- **Purpose:** conducts from the top of a thyristor chip to the copper frame opposite, in a 530 V AC relay. Both ends are soldered.
- **Datum:** top of the copper frames (z 0), mid-gap between them (y 0), the strap's centre line (x 0).
- **Frames:** near edges at y ±3.6. The one on the chip's side is at the other potential.
- **Chip:** top z 0.4, y 4 to 14, x -3 to 4. The far frame bears a like chip, y -14 to -4, x 3.4 to 10.4, whose top is at the other potential.
- **Keep clear:** soldered leads begin at y 12.2 on the chip and y -12.2 on the far frame. A like strap of opposite potential runs parallel, centred at x 7.4; leave at least 2 mm between them.
- **Cover of gel:** its surface is at z 3.97.
- **Load:** 35 A rms in half waves, with swings of 40 K.
- **Yearly need:** 180,000.

A short conductor at 35 A wants copper, and 180,000 a year wants a progressive die. The strip is 5 x 1.2 mm: 35/6 = 5.8 A/mm². That is high for a long wire, but here the resistance is 1.72e-5 Ω·mm x 23 mm/6 mm² = 66 µΩ, so the strap makes only 0.08 W and sheds it at both ends.

At 5 mm wide it leaves 2.4 mm to the parallel strap and 0.9 mm to the chip on the far frame. Its feet end at y ±10.6, which leaves 1.6 mm to the soldered leads.

Between the feet it arches up at 45°. The arch clears the edge of the frame at the other potential by 1.0 mm and the chip's top edge by about 0.45 mm. It also lets the strap give as the parts warm. Its top is at z 3.4, still under 0.57 mm of gel. The feet differ in height by the chip's 0.4 mm. Inside bend radii equal the thickness, and the strap is tinned for soldering.

CAD program (build123d, mm):

```python
"""Cathode strap. It arches over the chip's edge, and gives as the pole heats.
Here z 0 is the middle of the far foot's thickness, 0.6 above the top of the copper frames."""

from build123d import *

CHIP_T = 0.4
STRAP_W = 5
STRAP_T = 1.2
STRAP_END = 10.6
STRAP_SPAN = 6
STRAP_RISE = 1.8
STRAP_PATH = [(-STRAP_END, 0), (-STRAP_SPAN / 2 - STRAP_RISE - CHIP_T, 0), (-STRAP_SPAN / 2, CHIP_T + STRAP_RISE),
              (STRAP_SPAN / 2, CHIP_T + STRAP_RISE), (STRAP_SPAN / 2 + STRAP_RISE, CHIP_T), (STRAP_END, CHIP_T)]
path = STRAP_PATH
t = STRAP_T
w = STRAP_W

with BuildPart() as strip:
    with BuildLine(Plane.YZ) as middle:
        FilletPolyline(*path, radius=1.5 * t)
    start, second = (Vector(0, *point) for point in path[:2])
    with BuildSketch(Plane(start, x_dir=(1, 0, 0), z_dir=second - start)):
        Rectangle(w, t)
    sweep(path=middle.wire())

result = strip.part
```
